The floor of a turning ball shooter, two a year. Datum is the turret's axis, x forward, y left, in mm.

Below it, four M5 studs rise from the turret's ring at radius 169, at 38°, 142°, 218° and 322°. Above it, two angles carry the shooter's cheeks: the angles' outer faces stand at y = ±146, and 5 mm rivets hold the angles at (-80, ±135) and (50, ±135). Balls of 241 mm rise through the middle.

Also attached: a stop lug, M5, at radius 205 and 42°; a cable clip, M5, at (161, 72); a motor driver, M3, at (153, 20.5) and (153, -48.5); a camera, M3, at (158, -63.5) and (158, -108.5).

The drive turns it with up to 60 N·m at 190°/s. All that torque may end at the lug.

Everything here bolts to one level, so the base is a flat 4 mm plate of 6061, laser-cut, with the small holes drilled.

The ball sets the middle opening: 260 mm leaves 9.5 mm all round. The cheeks set the width at 292 mm. Between opening and edge, 16 mm of plate remains at the narrowest place, where the riveted angles stiffen it.

The plate runs from 150 mm behind the axis to 176 mm in front. The front is longer because lug, clip, driver and camera all sit there, clear of the ball. At the lug, 60 N·m comes to 60/0.205 = 293 N, a small load for one M5 screw in 4 mm sheet. That is a steady push. A turret that meets its stop at full speed, 3.3 rad/s, strikes harder: an inertia guessed at 0.2 kg·m² brings 0.5 x 0.2 x 3.3² = 1.1 J, and stopping that within 1 mm takes 1100 N on average. So the drive's program must slow the turret before its stops, and after a hard hit the lug's screw and hole need a look.

Holes are 5.2 mm for M5 and rivets alike, and 3.4 mm for M3. Two openings of 64 x 19 mm lie near the front corners, and the plate's corners are rounded to 8 mm.

The part in build123d (millimetres):

```python
"""Shooter base."""

import math
from functools import cache
from build123d import *

def polar(centre, radius, angle):
    """The place at a radius and an angle from a centre."""
    return (centre[0] + radius * math.cos(math.radians(angle)), centre[1] + radius * math.sin(math.radians(angle)))


def around(centre, radius, angles):
    return [polar(centre, radius, angle) for angle in angles]


HOLE = 5.2
M3_HOLE = 3.4
PLATE = 4
P_CLIP = (151, 50)
P_CLIP_FOOT = 22
TURRET = (-10, 0)
TURRET_BORE = 260
RING_BOLTS = around(TURRET, 169, (38, 142, 218, 322))
STOP_R = 205
LUG_ANGLE = 42
TURRET_LUG = polar(TURRET, STOP_R, LUG_ANGLE)
SHOOTER_Y = 146
SHOOTER_REAR = -160
SHOOTER_FRONT = 166
ANGLE = 20
ANGLE_RIVETS_X = (-90, 40)
LUG = 7
UNITS = {  # length, width, height
    "Distribution panel": (180, 121, 40), "Controller": (146, 143, 35), "Pneumatics module": (72, 57, 20), "Main breaker": (62, 48, 35), "Battery plug": (81, 37, 16),
    "Compressor": (150, 54, 115), "Valve block": (70, 40, 46), "Motor driver": (60, 35, 25), "Radio": (95, 70, 25),
    "Signal lamp": (36, 36, 50), "Camera": (36, 28, 40), "Ball sensor": (24, 16, 9), "Home switch": (20, 14, 11),
    "Network switch": (90, 50, 24), "Voltage regulator": (60, 35, 20), "Claw encoder": (36, 36, 14)}
TURRET_UNITS = [("Motor driver", 143, -14, 90), ("Camera", 148, -86, 90)]


def about(datum):
    """A sketch plane for places counted from the robot's middle, 10 in front of the turret's axis; the piece's own origin is the datum."""
    return Plane(origin=(-datum[0], -datum[1], 0))


def outline(corners, radius=3, mode=Mode.ADD):
    """A polygon with rounded corners; a corner may carry its own radius as a third number."""
    points, ends, edges = [Vector(*corner[:2]) for corner in corners], [], []
    for k, point in enumerate(points):
        r = corners[k][2] if len(corners[k]) > 2 else radius
        back, on = (points[k - 1] - point).normalized(), (points[(k + 1) % len(points)] - point).normalized()
        half = math.radians(back.get_angle(on)) / 2
        start, end = (point + way * (r / math.tan(half)) for way in (back, on))
        ends.append((start, end))
        if r:
            edges.append(Edge.make_three_point_arc(start, point + (back + on).normalized() * (r / math.sin(half) - r), end))
    edges += [Edge.make_line(ends[k - 1][1], ends[k][0]) for k in range(len(ends))]
    add(Face(Wire(edges)), mode=mode)


def window(corners, radius=4):
    outline(corners, radius, Mode.SUBTRACT)


def discs(centres, diameter, mode=Mode.ADD):
    with Locations(*centres):
        Circle(diameter / 2, mode=mode)


def holes(centres, diameter=HOLE):
    discs(centres, diameter, Mode.SUBTRACT)


def lugs(unit, x=0, y=0, turn=0):
    """Where an electric unit's two screws stand."""
    return around((x, y), UNITS[unit][0] / 2 + LUG / 2 + 1, (turn, turn + 180))


ANGLE_RIVETS = [(x, side * (SHOOTER_Y - ANGLE / 2 - 1)) for x in ANGLE_RIVETS_X for side in (-1, 1)]


@cache
def make_shooter_base():
    with BuildPart() as base:
        with BuildSketch(about(TURRET)):
            outline([(SHOOTER_REAR, -SHOOTER_Y), (SHOOTER_FRONT, -SHOOTER_Y), (SHOOTER_FRONT, SHOOTER_Y), (SHOOTER_REAR, SHOOTER_Y)], 8)
            holes([TURRET], TURRET_BORE)
            for side in (-1, 1):
                window([(62, side * 134), (126, side * 134), (126, side * 115), (86, side * 115)], 4)
            holes([*RING_BOLTS, *ANGLE_RIVETS, TURRET_LUG, (P_CLIP[0], P_CLIP[1] + P_CLIP_FOOT)])
            holes([at for unit in TURRET_UNITS for at in lugs(*unit)], M3_HOLE)
        extrude(amount=PLATE)
    return base.part


result = make_shooter_base()
```
